A robot gripper lifts layers of steel cans with a permanent magnet plate. To let go, the plate rises 38 mm and the cans must stay behind. Design the pan between magnet and cans.

Datum: the plane of the can tops, at the gripper's centre. The magnet plate is 1,060 × 820 × 28 mm, and its underside sits 2.5 mm above the datum when gripping. The layer measures 1,040 × 780 mm. Guards above, 1,080 × 840 outside, end 80 mm up. Four steel posts, 25 mm thick, at x = ±200 and y = ±160, come down through the magnet to back the pan and end in M6 threads. Four straps will be welded to the long sides at x = ±345. A light beam looks down at x = 32, y = 108. Cans slide and knock against the underside all day, and paint would rub off on them. 300 a year.

The pan has to be invisible to the magnets, or it would soak up their field while gripping and hold the cans when it should let go. It also has to be thin and unpainted. Stainless 304 in 2 mm sheet does all three, and fills the 2.5 mm under the magnet with 0.5 mm to spare. When the plate has risen, the cans are 40 mm from it.

I cut the sheet by laser and fold up all four sides. Outside it measures 1,080 × 840 mm, in line with the guards, which leaves 8 mm round the magnet plate. The walls are 79 mm high: they stiffen the edge of the thin floor, give the straps something to be welded to, and end 1 mm under the guards.

As the magnets rise, the cans are pulled up against the floor, so the posts back it in four places; studs through 6 mm holes fix it to them. A 24 mm hole lets the light beam through. Cut edges are broken by 0.25 mm.

CAD program (FreeCAD, mm):

```python
"""Stripper pan."""

import math
import FreeCAD as App
import Part
from FreeCAD import Vector


def corners(length, width):
    return [(i * length / 2, k * width / 2) for i in (-1, 1) for k in (-1, 1)]


SHEET_BREAK = 0.25
HEAD = (1080, 840)
GUARD_BOTTOM = -756
PAN_BOTTOM = -836
PAN_T = 2
GUIDES = corners(400, 320)
PAN_STUD = (6, 15)
SENSOR_AT = (32, 108)
SIGHT_HOLE = 24
PAN_FOLDS = (*HEAD, PAN_T, GUARD_BOTTOM - PAN_BOTTOM - 1)
PAN_HOLES = [([SENSOR_AT], SIGHT_HOLE), (GUIDES, PAN_STUD[0])]


def hole_cutters(patterns):
    """Drilled holes, through the sheet."""
    return [Part.makeCylinder(d / 2, PAN_T + 2, Vector(x, y, -1)) for places, d in patterns for x, y in places]


def flange(reach, half, thick, wall, broken):
    """A bend and its wall toward +x, with the cut edges broken."""
    def point(x, z):
        return Vector(reach + x, -half, z)

    def bend(radius):
        s = radius * math.sqrt(0.5)
        return Part.Arc(point(0, 2 * thick - radius), point(s, 2 * thick - s), point(radius, 2 * thick)).toShape()

    def line(start, end):
        return Part.LineSegment(point(*start), point(*end)).toShape()

    outline = Part.Wire([
        bend(2 * thick),
        line((2 * thick, 2 * thick), (2 * thick, wall)),
        line((2 * thick, wall), (thick, wall)),
        line((thick, wall), (thick, 2 * thick)),
        bend(thick),
        line((0, thick), (0, 0)),
    ])
    body = Part.Face(outline).extrude(Vector(0, 2 * half, 0))

    # The long edges of the top and the outlines of both ends, but not the root
    cut = []
    for edge in body.Edges:
        centre = edge.CenterOfMass
        at_end = abs(centre.y) > half - 0.01
        at_top = centre.z > wall - 0.01
        if centre.x > reach + 0.01 and at_end != at_top:
            cut.append(edge)
    return body.makeChamfer(broken, cut)


def folded(length, width, thick, wall, broken):
    """A sheet with its underside on z = 0 and walls bent up toward +x, +y, -x and -y; outside sizes, inner radius one thickness, cut edges broken by so much."""
    reach = (length / 2 - 2 * thick, width / 2 - 2 * thick)
    sheet = Part.makeBox(2 * reach[0], 2 * reach[1], thick, Vector(-reach[0], -reach[1], 0))
    flanges = []
    for k in range(4):
        side = flange(reach[k % 2], reach[(k + 1) % 2] - thick, thick, wall, broken)
        side.rotate(Vector(0, 0, 0), Vector(0, 0, 1), 90 * k)
        flanges.append(side)
    return sheet.multiFuse(flanges).removeSplitter()


pan = folded(*PAN_FOLDS, SHEET_BREAK)
pan = pan.cut(hole_cutters(PAN_HOLES))
sight_rims = [e for e in pan.Edges if isinstance(e.Curve, Part.Circle) and abs(e.Curve.Radius - SIGHT_HOLE / 2) < 0.01]
pan = pan.makeChamfer(SHEET_BREAK, sight_rims)

result = pan
Part.show(result)
```
